- Covers the sloping control face of a laboratory chiller's plastic fascia; 1,500 a year.
- Datum: u across from the face's middle, v up the slope.
- The face is about 212 wide and reaches v 90. Its edges are rounded by 2, so the flat part is about 208 wide. Its lower edge is an arc, from v -43 in the middle to v 0 at the sides.
- Display: a window of 55 × 23 × 1 sits in an opening behind the overlay at (1, 51.5). Digits need 51 × 19.
- Round keys, 13 across, in 15 mm holes: (-16.5, 13.5), (22, 13.5), (43, 13.5).
- Two triangular keys, corners on a 7.5 radius, point up and down at (43.5, 55) and (43.5, 42), in a 15 × 31 slot.
- Keys stand 1.3 above the fascia and must move freely.
- Hide 3 mm holes near u -35 and 59, v 0 and 68.
- Wiped often; coolant splashes.

One sheet of PET film, 0.5 mm thick, hides the fascia's working holes and bears wiping and glycol. It is laser cut, so five key openings and a window need no die.

The outline is 208 mm wide, which takes it just to the rounding of the face's side edges, and reaches v 83.5. Its lower edge is an arc through v -34 in the middle and v 5 at the sides. It follows the face's own arc 6 to 10 mm inside it, so the film lies only on flat plastic.

The window opening is 51 × 19 mm. That leaves a 2 mm lap all round, to which the display window is glued from behind.

Key openings are 0.3 mm larger than the keys on each side, so nothing rubs. Around a round key the film still covers 0.7 mm of the wider fascia hole. At 0.5 mm thick it leaves the keys 0.8 mm proud.

CAD program (FreeCAD, mm):

```python
"""Overlay."""

import math

import FreeCAD as App
import Part
from FreeCAD import Vector

SIDES = (-1, 1)
OVERLAY_HALF, OVERLAY_VS, OVERLAY_T = 104, (-34, 5, 83.5), 0.5
WINDOW_AT = (1, 51.5)
WINDOW = (51, 19)
KEY_D, ROUND_KEYS, ARROW_U, ARROW_V, ARROW_APART = 13, [(-16.5, 13.5), (22, 13.5), (43, 13.5)], 43.5, 48.5, 13
ARROW_KEYS = [(ARROW_U, ARROW_V + s * ARROW_APART / 2) for s in SIDES]
ARROW_R = 7.5
KEY_PLAY = 0.3


def round_corners(prism, radius):
    """Prism with its upright edges rounded."""
    return prism.makeFillet(radius, [e for e in prism.Edges if e.BoundBox.ZLength > OVERLAY_T / 2])


def keys(play):
    """Openings for the five keys."""
    openings = []
    for s, (u, v) in zip(SIDES, ARROW_KEYS):
        r = ARROW_R + 2 * play
        angles = [math.radians(s * 90 + i * 120) for i in range(3)]
        points = [Vector(u + r * math.cos(a), v + r * math.sin(a), 0) for a in angles]
        triangle = Part.Face(Part.makePolygon(points + points[:1]))
        openings.append(round_corners(triangle.extrude(Vector(0, 0, OVERLAY_T)), 0.6 + play))
    for u, v in ROUND_KEYS:
        openings.append(Part.makeCylinder(KEY_D / 2 + play, OVERLAY_T, Vector(u, v, 0)))
    return openings


(low, side, top), openings = OVERLAY_VS, keys(KEY_PLAY)
corners = [
    Vector(OVERLAY_HALF, side, 0),
    Vector(OVERLAY_HALF, top, 0),
    Vector(-OVERLAY_HALF, top, 0),
    Vector(-OVERLAY_HALF, side, 0),
]
edges = [Part.LineSegment(a, b).toShape() for a, b in zip(corners, corners[1:])]
edges.append(Part.Arc(corners[-1], Vector(0, low, 0), corners[0]).toShape())
overlay = Part.Face(Part.Wire(edges)).extrude(Vector(0, 0, OVERLAY_T))

window = Part.makeBox(
    WINDOW[0], WINDOW[1], OVERLAY_T,
    Vector(WINDOW_AT[0] - WINDOW[0] / 2, WINDOW_AT[1] - WINDOW[1] / 2, 0),
)
overlay = overlay.cut([round_corners(window, 0.5)] + openings)

result = overlay
Part.show(result)
```
